A pipettor's frame sits over a plate chamber and is tilted up for service. Two pins must bring it back to the same place, so that the tips meet the wells again. The same pins fix the chamber's plastic lid.

Heights are from the lid's top face. The lid is 3 mm thick, with a 3.4 mm hole. Below is M3 thread: a nut 4.1 to 6.5 mm down at one pin, a tapped hole 3 to 12 mm down at the other. The frame's floor is 2 mm thick, has 6.4 mm holes and must rest 5 mm above the lid. Above one pin the room ends at 12 mm.

The frame swings down about a hinge 269 mm to the side. Lifting takes 32 N at 459 mm, so 32 x 459 / 269 = 55 N may rest on one pin.

Wiped with 70% ethanol. Make 300 a year.

Each pin does three jobs: it clamps the lid, sets the frame's height and centres it. It is turned from hexagon bar of 10 mm across flats, which gives the collar its spanner flats. Stainless steel 303 turns well and stands the ethanol.

The collar is 5 mm high, which is the frame's height above the lid. It spreads the load on the plastic, most of which is the thread's own pull. Tightened to 0.3 N m, an M3 thread pulls with about 0.3 / (0.2 x 0.003) = 500 N. With the frame's 55 N that makes 555 N / 77 mm² = 7.2 MPa, which a rigid plastic with a strength of some 50 MPa bears.

Above it, 2 mm of 6 mm diameter fills the thickness of the frame's floor. In the 6.4 mm hole the frame can be off by 0.2 mm each way. A cone then narrows to 3 mm over 3.5 mm, so it catches a hole that arrives up to 1.7 mm off centre. The top ends at 10.5 mm, below the 12 mm limit.

The M3 thread reaches 7.5 mm down, through the whole nut. A 2.3 mm neck under the collar lets it seat flat on the lid.

The model, in OpenSCAD:

```openscad
// Locating pin.

$fn = 96;

LID_Z = 161;
MODULE_Z = 166;
PIN_FLATS = 10;

collar = MODULE_Z - LID_Z;

// A piece revolved about z from a profile of [diameter, z].
module turned(profile) {
    rotate_extrude()
        polygon([for (p = profile) [p[0] / 2, p[1]]]);
}

module pin() {
    union() {
        linear_extrude(height = collar)
            circle(r = PIN_FLATS / 2 / cos(30), $fn = 6);
        turned([
            [0, -7.5], [2.2, -7.5], [3, -7.1], [3, -2], [2.3, -2],
            [2.3, 0], [6, 0], [6, 7], [3, 10.5], [0, 10.5]
        ]);
    }
}

pin();
```
